- Insulating upper half of a three-pole 600 V, 30 A switch. It closes the arc chambers and carries the fuses on top.
- Coordinates in mm: x from the case's handle end, y from its middle, z from its outer back.
- The lower half meets it at z 72, over x 48 to 196, y -44 to 100. M5 screws: x 42 and 202, y -28 and 92. Round these its spigots, 11 across, rise 2 above the joint; between the poles its lips, 1.7 thick at x 97 and 145, rise 4. Inside it, line straps stand at y 34 to 36, up to z 46, and the busway jaws lie in front of them.
- Poles at x 74, 122, 170. The crossbar has 20 mm journals on y 56, z 72; its blades sweep 29 above that axis.
- Fuses 20.6 x 127 lie along y, centred at y 31, z 135. Their conductors rest at z 114. Under these, contacts 14.8 x 14 hang at y 63, and screw heads with 11 mm washers reach 4.9 down at y -42.
- Cable lugs, 14 wide, end at y -62. Between phases they need 25 through air, 51 over surfaces.
- Room: z 162 above, y 107.5 beside.
- The mechanism lies beyond the x 48 end. Its fork, at x 33 to 38, turns the crossbar and meets a stop on the lower half. The fork's flag points to y 29 in OFF and y 83 in ON, and is read against this part.
- Closing lands an estimated 1.4 J at the x 48 end, lifting this part.
- 4,000 a year, dry.

It must insulate, stand arcs and hold screws, so it is compression moulded in BMC, a glass-filled polyester. All walls have draft, and there is no undercut. For this the third barrier is centred at x 50.2: at x 50, half a pitch from the first pole, its foot would overhang the drafted end wall by 0.08 mm; at 50.2 it stands 0.12 mm inside.

- **Chambers:** 44 mm wide at 48 mm pitch, leaving side walls at least 4 mm thick above the joint's rebate. The cross walls are thinner: 3 mm at the front, 3.5 mm at the rear, and 2.6 mm at the tip of the one that reaches down to z 38 in front of each line strap. The deck's underside clears the blades by 5 mm, but its screw bosses at y 76 clear them by only 1.9 mm.
- **Phase barriers:** they rise 44 mm above the deck, past the tops of the fuses, and run 8 and 5 mm beyond its ends. The lugs stand 34 mm apart in air. I estimate 57 mm over surfaces, to be measured.
- **Bearings:** the end walls hold the upper half of a 20.5 mm bore. At x 48 the wall is about 12 mm thick, and the two screw ears there are braced, because the closing blow lands there.
- **Fuse deck:** raised pads seat the conductors, and stops leave about 1 mm at each end of a fuse. Pilot holes of 3.8 mm take 4.2 mm thread-cutting screws.
- **Third barrier:** it shields the fuses from the mechanism.

The part in CadQuery (millimetres):

```python
"""Switch base."""

from math import cos, radians, tan
import cadquery as cq

MEDIUM = 2
TAPPING_PILOT = 3.8
POLE_PITCH, FIRST_POLE, CHAMBER, DRAFT = 48, 74, 44, 0.75
POLES = [FIRST_POLE + i * POLE_PITCH for i in range(3)]
PARTITIONS = [x + POLE_PITCH / 2 for x in POLES[:2]]
CASE_X, CASE_WIDTH, CASE_FRONT, CASE_REAR, CASE_WALL = POLES[1], 148, -44, 100, 4
CASE_SCREWS = [(CASE_X + side * 80, y) for side in (-1, 1) for y in (-28, 92)]
DECK_Z = 109
DECK = 3
PAD_Z = 114
BARRIER_Z = 153
EAR = 13.5
LAP = 4
STRAP = 14
BASE_FRONT = -66
SPIGOT = 2
CONTACT_REACH = 20
JOURNAL = 20
BEARING = 20.5
BEARING_PAD, EAR_BRACE, BARRIER_Y = 10, 34, (BASE_FRONT - 8, CASE_REAR + 5)
FUSE_LENGTH = 127
FUSE_Y = 31
FUSE_RISE = 19
FERRULE = 13
CLIP_Y = [FUSE_Y + side * (FUSE_LENGTH - FERRULE) / 2 for side in (1, -1)]
LINK_SCREW_Y = 76
TERMINAL_SCREW_Y = -11
LUG_Y = -42
CHUTE_Z = (14, 46)
AXIS = cq.Vector(56, 72)
BLADE_THROW = 40
FLAG_R = 78
FLAG_OFF = 110

RISER_Y = AXIS.x - CONTACT_REACH
LOAD_Y = AXIS.x + STRAP / 2


def drafted(xs, width, y0, y1, root, tip, r=1, draft=DRAFT):
    """Moulded blocks or pockets, one at each x, that narrow from root to tip."""
    outline = cq.Sketch().push([(x, (y0 + y1) / 2) for x in xs]).rect(width, y1 - y0).reset()
    if r:
        outline = outline.vertices().fillet(r).reset()
    return cq.Workplane("XY", origin=(0, 0, root)).placeSketch(outline).extrude(tip - root, taper=draft)


def posts(points, d, root, tip):
    """Moulded bosses or holes that narrow from root to tip."""
    height = abs(tip - root)
    tip_radius = d / 2 - height * tan(radians(DRAFT))
    return cq.Workplane("XY").newObject(
        [
            cq.Solid.makeCone(d / 2, tip_radius, height, cq.Vector(x, y, root), cq.Vector(0, 0, tip - root))
            for x, y in points
        ]
    )


def bearings():
    """The end walls carry the crossbar; the partitions only clear it."""
    bore = (
        cq.Workplane("YZ", origin=(CASE_X - CASE_WIDTH / 2 - 1, 0, 0))
        .center(AXIS.x, AXIS.y)
        .circle(BEARING / 2)
        .extrude(CASE_WIDTH + 2)
    )
    clearance = (
        cq.Workplane("YZ", origin=(FIRST_POLE, 0, 0))
        .center(AXIS.x, AXIS.y)
        .circle(JOURNAL / 2 + 0.8)
        .extrude(2 * POLE_PITCH)
    )
    return bore.union(clearance)


def bearing_pad(root):
    """Thickens the end wall at the fork, where stop and bearing take the crossbar's blow."""
    return drafted([FIRST_POLE + (BEARING_PAD - POLE_PITCH) / 2], BEARING_PAD, RISER_Y + 1, CASE_REAR - CASE_WALL / 2, root, AXIS.y)


STRAP_Z = PAD_Z + MEDIUM

front, rear, under = CASE_FRONT + CASE_WALL, CASE_REAR - CASE_WALL, DECK_Z - DECK
screws = [(x, y) for x in POLES for y in (LINK_SCREW_Y, TERMINAL_SCREW_Y)]
shield, riser = [FIRST_POLE - POLE_PITCH / 2 + 0.2], RISER_Y - MEDIUM  # 0.2 keeps the shield's foot inside the drafted end wall

base = drafted([CASE_X], CASE_WIDTH, BASE_FRONT, CASE_REAR, AXIS.y, DECK_Z, 4)
base = base.union(drafted(PARTITIONS, 4.2, *BARRIER_Y, AXIS.y, BARRIER_Z, 1.5))  # phase barriers, past both ends of the deck for 51 of creepage
base = base.union(drafted(PARTITIONS, 10, CASE_REAR + 2, BARRIER_Y[1], AXIS.y, PAD_Z + 10))  # with a cross rib where the box's wall is near
for x, y in CASE_SCREWS:
    base = base.union(drafted([x], 15, y - 7.5, y + 7.5, AXIS.y, AXIS.y + EAR, 3))
for x, y in CASE_SCREWS[:2]:  # braces the ears at the fork, whose closing blow lifts the base
    base = base.union(drafted([x + 3.5], 11, y - 9.5, y + 9.5, AXIS.y, AXIS.y + EAR_BRACE))
    base = base.cut(drafted([x - 2], 15.6, y - 5.8, y + 5.8, AXIS.y + EAR_BRACE, AXIS.y + EAR, 5.5))
base = base.cut(drafted(POLES, CHAMBER, front, rear + 0.5, AXIS.y, under, 2.5))
base = base.cut(drafted(POLES, CHAMBER, BASE_FRONT + 3, front - 3, AXIS.y, under, 2.5))
base = base.union(bearing_pad(under))
# Cross walls reach down in front of the line straps, and shut the arcs off from the jaws
base = base.union(drafted(POLES, CHAMBER + 2, riser - 4, riser + 0.6, under, AXIS.y + LAP + 0.3, 0))
base = base.union(drafted(POLES, CHAMBER - 2.4, riser - 3.5, riser + 0.1, AXIS.y + LAP + 0.3, CHUTE_Z[1] - 8, 0))
base = base.cut(drafted([x - 1.3 for x in PARTITIONS], 3, front - 0.5, rear + 1, AXIS.y, AXIS.y + LAP + 0.3, 0))
base = base.union(drafted(shield, 3.2, BASE_FRONT + 4, rear, DECK_Z, BARRIER_Z))  # barrier toward the mechanism
for angle in (FLAG_OFF, FLAG_OFF - BLADE_THROW):  # the flag is read against these notches
    y = AXIS.x + FLAG_R * cos(radians(angle))
    base = base.cut(drafted(shield, 5, y - 2, y + 2, BARRIER_Z, BARRIER_Z - 3, 0))
for side in (-1, 1):  # fuse stops
    y = FUSE_Y + side * (FUSE_LENGTH / 2 + 2.5)
    base = base.union(drafted([x + s * 13 for x in POLES for s in (-1, 1)], 11, y - 1.7, y + 1.7, DECK_Z, PAD_Z + FUSE_RISE + 5))
base = base.union(drafted(POLES, STRAP + 8, LOAD_Y - 10, CLIP_Y[0] + 8, DECK_Z, PAD_Z))
base = base.union(drafted(POLES, STRAP + 4, LUG_Y - 11, TERMINAL_SCREW_Y + 6, DECK_Z, PAD_Z))
base = base.union(drafted([x + s * (STRAP / 2 + 2.8) for x in POLES for s in (-1, 1)], 5, LUG_Y - 21, LUG_Y - 9, DECK_Z, STRAP_Z + 5))  # keep the lugs from turning
base = base.union(posts(screws, 10, under, PAD_Z - 15))
base = base.cut(posts(screws, TAPPING_PILOT, PAD_Z, PAD_Z - 13))
base = base.cut(posts([(x, LUG_Y) for x in POLES], 11.8, PAD_Z, PAD_Z - 5.5))  # screw heads key the terminals
for y in CLIP_Y:  # room for the rivets
    base = base.cut(drafted(POLES, 5.2, y - 6, y + 6, PAD_Z, PAD_Z - 2.5, 2))
base = base.cut(drafted(POLES, STRAP + 1.7, LOAD_Y - 7.4, LOAD_Y + 7.4, PAD_Z, under, 0.5))  # sets the load contact; its strap shuts it
base = base.cut(posts(CASE_SCREWS, 11.4, AXIS.y, AXIS.y + SPIGOT + 0.3))
base = base.cut(posts(CASE_SCREWS, 6.2, AXIS.y, AXIS.y + EAR))
base = base.cut(bearings())

result = base
```
